This cover closes the body of a harvesting trolley between its chassis and its upper tub. It rests on four posts, whose M8-threaded tops stand 174.5 mm above the chassis cover. Measured from the tub's centre, they lie 185 mm to each side, 333 mm to the front and 332 mm to the rear. The upper tub, 700 x 780 mm, lies on it and is held by the same screws; a deck with light equipment stands on that tub near its edges. The cover is lowered over an arm pedestal and two batteries, 307 x 169 mm each, centred 196 mm ahead and 198 mm behind. Cables drop up to 308 mm left of centre, and three rise 304 to 328 mm behind it, near the middle. One of these three carries 230 V, so this cover and the upper tub are earthed to the posts, through bare faces under their screws. It must not stand out past the upper tub. Five a year, for a humid greenhouse.

Seen upside down, this is a shallow tray: a flat top that rests on the posts, with four flanges folded down as walls. One piece of 2 mm DC01, laser-cut, folded and powder-coated, does it without welding. Before coating, a 40 mm square round each of the four screw holes is masked on both faces, so that bare metal earths the cover to its posts and the upper tub to the cover.

The flanges are 172 mm deep and end 4.5 mm above the chassis cover. They also work as beams. The top loses most of its middle, and the deck's weight comes down close above the flanges, which carry it to the posts.

The outside is 694 x 774 mm, so the upper tub laps over it by 3 mm all round. Water doesn't drip off clear, though: the upper tub's lower fold is rounded by 4 mm, so its underside begins 1 mm inside this cover's wall and leads water into the seam. The seam must be run with sealant all round once both are screwed down. The main opening is 640 x 590 mm. It passes over the pedestal, lets both batteries out upward, and clears the outermost cable by about 10 mm. A notch 300 mm wide carries it on to 355 mm behind the centre for the three rising cables, and leaves the metal round the rear screws whole. The front wall also has a 16 mm hole.

The model, in build123d:

```python
"""Tub wall, drawn upside down: the top's upper face lies on z = 0 with the tub's centre at the origin, the flanges rise, and +X is left as seen from the front.

The constants are places on the trolley: heights from the floor, y from the chassis cover's front. Only the windows' middles are measured from the tub's centre, toward the rear. The band is the upper tub.
"""

from collections import namedtuple
from itertools import groupby
from build123d import *

sheet = 2  # all covers are folded from one thickness, with an inner radius of the same size
rail_x = 185
post_ys = (75, 740)
tub_width = 700
tub_length = 780
tub_front = 18
tub_bottom = 233
band_bottom = 405
band_lap = 3
tub_y = tub_front + tub_length / 2
tub_windows = ((640, 590, 0), (300, 100, 305))  # width, length, middle
tub_hole = (-262, 312, 16)
pitch_of = {3: 0.5, 4: 0.7, 5: 0.8, 6: 1, 8: 1.25, 10: 1.5, 12: 1.5, 20: 1.5}
clearance = {3: 3.4, 4: 4.5, 5: 5.5, 6: 6.6, 8: 9, 10: 11}
on_base = (Align.CENTER, Align.CENTER, Align.MIN)
down = (0, 0, -1)
Bore = namedtuple("Bore", "at along d depth kind sink pitch", defaults=("plain", 0, 0))


def moved(place, holes):
    return [h._replace(at=tuple((place * Pos(h.at)).position), along=tuple(way(place, h.along))) for h in holes]


def way(place, direction):
    return (place * Pos(direction)).position - place.position


def mouth(hole, below=0):
    """Where a screw's head bears at this hole, its shank pointing in."""
    return Location(Plane(Vector(hole.at) + Vector(hole.along) * below, z_dir=-Vector(hole.along)))


def drilled_depth(hole):
    """To where the drill's full diameter goes."""
    return hole.depth + {"blind": 2.5 * (hole.pitch or pitch_of.get(hole.d, 0)), "dowel": 0.6}.get(hole.kind, 0)


def drill_size(hole):
    if hole.kind in ("tapped", "blind"):
        return round(hole.d - (hole.pitch or pitch_of[hole.d]) + 0.001, 1)
    return round(hole.d - 0.2, 1) if hole.kind in ("reamed", "dowel") else hole.d


def drill(holes):
    """Cuts the holes in the part that is being built."""
    hanging = (Align.CENTER, Align.CENTER, Align.MAX)
    for _, same in groupby(holes, key=lambda h: h[2:]):
        same = list(same)
        h, core = same[0], drill_size(same[0]) / 2
        lead = 0 if h.kind == "seat" else 0.2
        with Locations(*[mouth(k, -lead) for k in same]):
            Cylinder(h.d / 2, h.depth + lead, align=hanging, mode=Mode.SUBTRACT)
            if h.sink:
                Cone(h.d / 2 - lead, h.sink / 2 + lead, (h.sink - h.d) / 2 + 2 * lead, align=hanging, mode=Mode.SUBTRACT)
            if h.kind in ("blind", "dowel"):
                Cylinder(core, drilled_depth(h) + lead, align=hanging, mode=Mode.SUBTRACT)
                with Locations((0, 0, -drilled_depth(h) - lead)):
                    Cone(0.1, core, 0.6 * (core - 0.1), align=hanging, mode=Mode.SUBTRACT)


def outline(points, plane=Plane.XY):
    """A face through the points; a third number rounds that corner."""
    with BuildSketch(plane) as sketch:
        with BuildLine():
            Polyline(*[p[:2] for p in points], close=True)
        make_face()
        for x, y, radius in (p for p in points if len(p) == 3):
            fillet(sketch.vertices().sort_by_distance((x, y, 0))[0], radius)
    return sketch.sketch


def rounded_rectangle(width, height, radius, plane=Plane.XY):
    with BuildSketch(plane) as sketch:
        RectangleRounded(width, height, radius)
    return sketch.sketch


def cut_window(width, height, radius, plane, depth):
    extrude(rounded_rectangle(width, height, radius, plane), depth, both=True, mode=Mode.SUBTRACT)


def folded(line, plane, t=sheet):
    """The section of a folded strip: one face follows the line, the metal lies to its left."""
    points = [Vector(p) for p in line]
    runs = [(b - a).normalized() for a, b in zip(points, points[1:])]
    near, far = [], []
    for p, a, b in zip(points, runs[:1] + runs, runs + runs[-1:]):
        q = p + Vector(-a.Y - b.Y, a.X + b.X) * (t / (1 + a.dot(b)))
        bend = a.cross(b).Z
        radii = [(), ()] if abs(bend) < 1e-6 else [(2 * t,), (t,)] if bend > 0 else [(t,), (2 * t,)]
        near.append((p.X, p.Y, *radii[0]))
        far.append((q.X, q.Y, *radii[1]))
    return outline(near + far[::-1], plane)


def channel(width, height, plane, t=sheet):
    return folded([(-width / 2, height), (-width / 2, 0), (width / 2, 0), (width / 2, height)], plane, t)


def fold_tray(width, length, sides, ends):
    """A floor on z = 0 with four flanges folded up; the end flanges close the corners."""
    bend, relief = 2 * sheet, 2 * sheet + 1
    extrude(channel(width, sides, Plane.XZ), length / 2 - relief, both=True)
    extrude(channel(length, ends, Plane.YZ), width / 2 - relief, both=True)
    with Locations(*[(0, s * (length - sheet) / 2, bend + 2) for s in (-1, 1)]):
        Box(width, sheet, ends - bend - 2, align=on_base)
    with Locations(*[(s * (width - sheet) / 2, 0, bend + 2) for s in (-1, 1)]):
        Box(sheet, length - 2 * sheet - 1, sides - bend - 2, align=on_base)


tub_place = Pos(0, tub_y, band_bottom) * Rot(0, 180, 0)
tub_screw_holes = [Bore((s * rail_x, y, band_bottom + sheet), down, clearance[8], 2 * sheet) for s in (-1, 1) for y in post_ys]

x, z, d = tub_hole
with BuildPart() as wall:
    fold_tray(tub_width - 2 * band_lap, tub_length - 2 * band_lap, band_bottom - tub_bottom, band_bottom - tub_bottom)
    for width, length, y in tub_windows:
        cut_window(width, length, 15, Plane((0, y, 0)), sheet)
    drill(moved(tub_place.inverse(), [*tub_screw_holes, Bore((x, tub_front + band_lap, z), (0, 1, 0), d, sheet)]))

result = wall.part
```
